- Supports the side edge of a 1 mm top sheet, and the sponge cord that seals it against the side plate. One stands at each side of the machine.
- Datum: y back from the foot of the case's front; depth d below the sheet's underside.
- Side plate: flat, drilled to suit the rail.
- Sheet: one M3 screw at y 55, 5 mm in from the side plate.
- Cord: 2.5 mm diameter, against the side plate. It needs a space 2 mm wide and 1.7 mm deep, and must be carried forward to y 41 before it dips to the front.
- Front crossbar: its top slopes from y 36.7, d 3.6 to y 51.2, d 7.5.
- Rear crossbar: front face at y 224.
- Load: the cord's pressure and the screw's clamp only.
- Spilt solvent may reach the cord. 200 a year.

The cord needs a floor all the way to y 41, but the front crossbar's sloping top is in the way from y 51 forward. I let the rail reach over it. The bar is 10 mm square; at its front end the lower 6 mm is cut away for 11.5 mm, which leaves a nose 4 mm thick. It clears the crossbar by about 0.6 mm below and 0.8 mm behind. The rail runs from y 40.5 to 223.5, half a millimetre short of the rear crossbar.

The cord lies in a rebate 2 mm wide and 1.7 mm deep, so the sheet squeezes it by 0.8 of 2.5 mm, or 32%. Both upper edges have the rebate, so the same rail serves left and right. Under it the nose still has 2.3 mm, enough for a sponge.

With so little load, 6063-T6 bar is sawn, milled and tapped M3: one hole upright at y 55, and two sideways, 120 mm apart, for the side plate.

The model, in build123d:

```python
"""Deck rail. The origin is the middle of the uncut bar, at y 132 and d 5; y points back and z up."""

from build123d import *

SIDES = (-1, 1)
RAIL = 10
RAIL_SIDE_SCREWS = (-60, 60)
DECK_RAIL_Y, DECK_RAIL_L, DECK_SCREW_Y = 132, 183, (55, 236)
DECK_RAIL_NOTCH = (11.5, 6)  # the rail's nose reaches over the cross rail, and carries the gasket into the corner
REBATE_W = 2
REBATE_DEPTH = 1.7
DECK_RAIL_TAPS = [DECK_SCREW_Y[0] - DECK_RAIL_Y]


def side_rail(length, upright_holes):
    with BuildPart() as rail:
        Box(RAIL, length, RAIL)
        with Locations(*[(0, y) for y in upright_holes]):
            Hole(3 / 2)
        with Locations(*[Pos(0, y) * Rot(0, 90, 0) for y in RAIL_SIDE_SCREWS]):
            Hole(3 / 2)
    return rail.part


with BuildPart() as rail:
    add(side_rail(DECK_RAIL_L, DECK_RAIL_TAPS))
    with Locations(*[(s * RAIL / 2, 0, RAIL / 2) for s in SIDES]):  # a rebate in both edges, so that the rail suits either side
        Box(2 * REBATE_W, DECK_RAIL_L, 2 * REBATE_DEPTH, mode=Mode.SUBTRACT)
    with Locations((0, -DECK_RAIL_L / 2, -RAIL / 2)):
        Box(RAIL, *DECK_RAIL_NOTCH, align=(Align.CENTER, Align.MIN, Align.MIN), mode=Mode.SUBTRACT)

result = rail.part
```
